This is the open-topped body of a tracked panel-washing robot, 200 a year. Datum: x from the centre, y aft from the front wall, z from the glass.

- Side walls' outer faces at x ±143; length 625; welded deck at z 164; underside at least 15 above the glass.
- Each side: opening for a seal holder's spigot 55 and the gearbox's four M6 screws on a 65 circle, at y 49, z 78; the holder's O-ring, 75 inside, seals on the wall's outer face; M6 studs for axles at y 151, 251, 351, 451, z 33.6, for spacers at y 160, 312, 464, z 73, and for the idler's guide at y 536.8, z 44.9 and 78.9.
- Front wall: 22 mm socket, antenna, earth screw, two M12 glands. Rear wall: four 22 mm panel parts, a breather, two M12 glands, four M6 studs.
- Floor: fixings for battery and circuit board; driver access at x ±133, y 272 and 362.
- Carries a 50 kg robot. Outdoors, IP65.
- Reversing onto a 40 mm step, the rear track (radius 62 about y 544, z 62) must touch first.

The walls must be watertight, weldable to a deck and full of accurately placed holes. At 200 a year I laser-cut 3 mm 5052 sheet, bend up the walls and weld the corners; a casting would need a pattern and machining.

The floor stands 18 mm above the glass, which leaves room for screw heads below it. A square rear corner would strike a step well before the track. The floor therefore turns up at 45 degrees from y 570 to y 625. Up to 40 mm above the glass, this ramp stays within 53 mm of the idler's axis, inside the track's 62 mm radius.

The gearbox opening is 55.3 mm, with four open slots for its screws, so one cut serves spigot and screws. The slots reach 71.6 mm across, inside the seal holder's 75 mm O-ring, so they let no water in. Stud holes are 6 mm. Holes close to a bend are drilled after bending, because bending would distort them.

The model, in CadQuery:

```python
"""Tub."""

import math
import cadquery as cq

SIDES = (1, -1)  # the robot's left and right
CLEAR = {3: 3.4, 4: 4.5, 5: 5.5, 6: 6.6}
SEALED = {3: 3.2, 4: 4.3, 5: 5.3, 6: 6.4}  # close holes under sealing screws and nuts
STUD = 6
WALL = 3
TUB_HALF, TUB_LENGTH, TUB_TOP = 143, 625, 164
TUB_BOTTOM, RAMP = 18, 55  # the floor rises aft at 45 degrees, so that the tracks meet a step first
HANDLE_X = 133
HANDLE_Y = 317
HANDLE_SPAN = 90
ACCESS_HOLE = 7  # a driver reaches the handle screws through the floor
PITCH = 12.7
PITCH_LINE = 0.7
BELT_BACK = 3
TREAD = 7
DRIVE_TEETH, IDLER_TEETH, ROLLER_TEETH = 34, 26, 12
DRIVE_Y, SPAN = 49, 494.8
IDLER_Y = DRIVE_Y + SPAN
ROLLER_YS = [151 + 100 * k for k in range(4)]
STANDOFF_YS = [160 + 152 * k for k in range(3)]
STANDOFF_Z = 73
TENSION_AHEAD = 20
TENSION_AFT = 6
GUIDE_STUDS = [((TENSION_AFT - TENSION_AHEAD) / 2, s * 17) for s in SIDES]  # their nuts stand in the idler's dish
GEARBOX_PILOT = 55
GEARBOX_CIRCLE = 65
SOCKET, ANTENNA, EARTH = (40, 145), (-46, 144), (17, 121)  # x, z on the front wall
PANEL_HOLE = 22.4
PANEL_XS, PANEL_Z = {"fuse": 90, "switch": 35, "stop": -30, "lamp": -95}, 118
VENT, VENT_THREAD = (62, 145), 12  # x, z on the rear wall
FRONT_GLAND = (14, 74)
OUTRIGGER_Z = 87
OUTRIGGER_STUD_XS = (109, 129)
GLAND_X = 75
GLAND_THREAD = 12
BATTERY, BATTERY_Y, BATTERY_PLAY = (160, 230, 106), 400, 1
PAD = 10  # foam lines the pack's bay all round: from 30 C, in a body at 70 C, the cells stay under 60 C for the four hours of a charge
BAY = [size + BATTERY_PLAY + 2 * PAD for size in BATTERY[:2]]
ANGLE_SCREW_X = 85
ANGLE_HOLE = 15
ANGLE_YS = [BATTERY_Y + s * BAY[1] / 2 for s in SIDES]
POST_YS = [y + s * ANGLE_HOLE for s, y in zip(SIDES, ANGLE_YS)]
STOP_X = BAY[0] / 2
STOP_SCREW_Y = 32
ANGLE_SCREWS = [(s * ANGLE_SCREW_X, y) for y in POST_YS for s in SIDES] + [(s * (STOP_X + ANGLE_HOLE), BATTERY_Y + e * STOP_SCREW_Y) for s in SIDES for e in SIDES]
BOARD_Y = 180
BOARD_HOLES = [(x, y) for x in (-64, 64) for y in (-56, 56)]


def pitch_r(teeth):
    return teeth * PITCH / 2 / math.pi


def tip_r(teeth):
    return pitch_r(teeth) - PITCH_LINE


DRIVE_Z, IDLER_Z, ROLLER_Z = (tip_r(n) + BELT_BACK + TREAD for n in (DRIVE_TEETH, IDLER_TEETH, ROLLER_TEETH))


def bent_strip(points, thickness):
    """The section of a bent sheet: its outer face runs through points, with the metal on the right."""
    outer = [cq.Vector(*p) for p in points]
    ways = [(b - a).normalized() for a, b in zip(outer, outer[1:])]
    rights = [cq.Vector(w.y, -w.x) for w in ways]
    mitres = [rights[0], *((a + b) * (1 / (1 + a.dot(b))) for a, b in zip(rights, rights[1:])), rights[-1]]
    inner = [p + m * thickness for p, m in zip(outer, mitres)]
    section = cq.Sketch().polygon([*inner, *outer[::-1], inner[0]])
    for corners, radius in ((outer, 2 * thickness), (inner, thickness)):
        for corner in corners[1:-1]:
            section = section.reset().vertices(cq.selectors.NearestToPointSelector(corner.toTuple())).fillet(radius)
    return section.reset()


def tray(half, length, height, t, ramp=0):
    """A floor with four walls bent up from it; the side walls cover the ends of the other two, and the rear one may begin as a ramp."""
    # The tub's corner seams and bend reliefs are welded shut; they are drawn open, as bent
    zone, gap = 2 * t, 0.5
    low, foot = zone + gap, length - ramp
    rear = [(length, height), (length, ramp)] if ramp else [(length, height)]
    across = bent_strip([(half, height), (half, 0), (-half, 0), (-half, height)], t)
    along = bent_strip([(foot + low, low) if ramp else rear[0], (foot, 0), (0, 0), (0, height)], t)
    part = cq.Workplane("XZ", origin=(0, zone, 0)).placeSketch(across).extrude(-(foot - 2 * zone))
    part = part.union(cq.Workplane("YZ").placeSketch(along).extrude(half - zone, both=True))
    side = [(0, low), (foot + low if ramp else foot, low), *rear[::-1], (0, height)]
    for x in (half - t, -half):
        part = part.union(cq.Workplane("YZ", origin=(x, 0, 0)).polyline(side).close().extrude(t))
    for y in [0] if ramp else [0, length - t]:
        wall = cq.Workplane("XY").box(2 * (half - t - gap), t, height - low, centered=(True, False, False))
        part = part.union(wall.translate((0, y, low)))
    if ramp:
        rise = bent_strip([*rear, (foot + low, low)], t)
        part = part.union(cq.Workplane("YZ").placeSketch(rise).extrude(half - t - gap, both=True))
    return part


HANDLE_FEET = [(s * HANDLE_X, HANDLE_Y + e * HANDLE_SPAN / 2) for s in SIDES for e in SIDES]
OUTRIGGER_STUDS = [(s * x, OUTRIGGER_Z) for s in SIDES for x in OUTRIGGER_STUD_XS]
FRONT_GLANDS = [(s * FRONT_GLAND[0], FRONT_GLAND[1]) for s in SIDES]

tub = tray(TUB_HALF, TUB_LENGTH, TUB_TOP - TUB_BOTTOM, WALL, RAMP).translate((0, 0, TUB_BOTTOM))

# running gear
gearbox = cq.Workplane("YZ", origin=(0, DRIVE_Y, DRIVE_Z))
tub = tub.cut(gearbox.circle(GEARBOX_PILOT / 2 + 0.15).extrude(TUB_HALF, both=True))
for turn in (45, 135):
    tub = tub.cut(gearbox.slot2D(GEARBOX_CIRCLE + CLEAR[6], CLEAR[6], turn).extrude(TUB_HALF, both=True))
studs = [(y, ROLLER_Z) for y in ROLLER_YS] + [(y, STANDOFF_Z) for y in STANDOFF_YS] + [(IDLER_Y + y, IDLER_Z + z) for y, z in GUIDE_STUDS]
tub = tub.cut(cq.Workplane("YZ").pushPoints(studs).circle(STUD / 2).extrude(TUB_HALF, both=True))

# front wall
for places, d in [([SOCKET], PANEL_HOLE), ([ANTENNA], 6.6), ([EARTH], SEALED[4]), (FRONT_GLANDS, GLAND_THREAD + 0.2)]:
    tub = tub.cut(cq.Workplane("XZ").pushPoints(places).circle(d / 2).extrude(-WALL))

# rear wall
for places, d in [([(x, PANEL_Z) for x in PANEL_XS.values()], PANEL_HOLE), ([VENT], VENT_THREAD + 0.2),
                  ([(s * GLAND_X, OUTRIGGER_Z) for s in SIDES], GLAND_THREAD + 0.2), (OUTRIGGER_STUDS, STUD)]:
    tub = tub.cut(cq.Workplane("XZ", origin=(0, TUB_LENGTH, 0)).pushPoints(places).circle(d / 2).extrude(WALL))

# floor
for places, d in [(ANGLE_SCREWS, SEALED[5]), ([(0, y) for y in POST_YS], STUD), ([(x, BOARD_Y + y) for x, y in BOARD_HOLES], SEALED[3]), (HANDLE_FEET, ACCESS_HOLE)]:
    tub = tub.cut(cq.Workplane("XY", origin=(0, 0, TUB_BOTTOM)).pushPoints(places).circle(d / 2).extrude(WALL))

result = tub
```
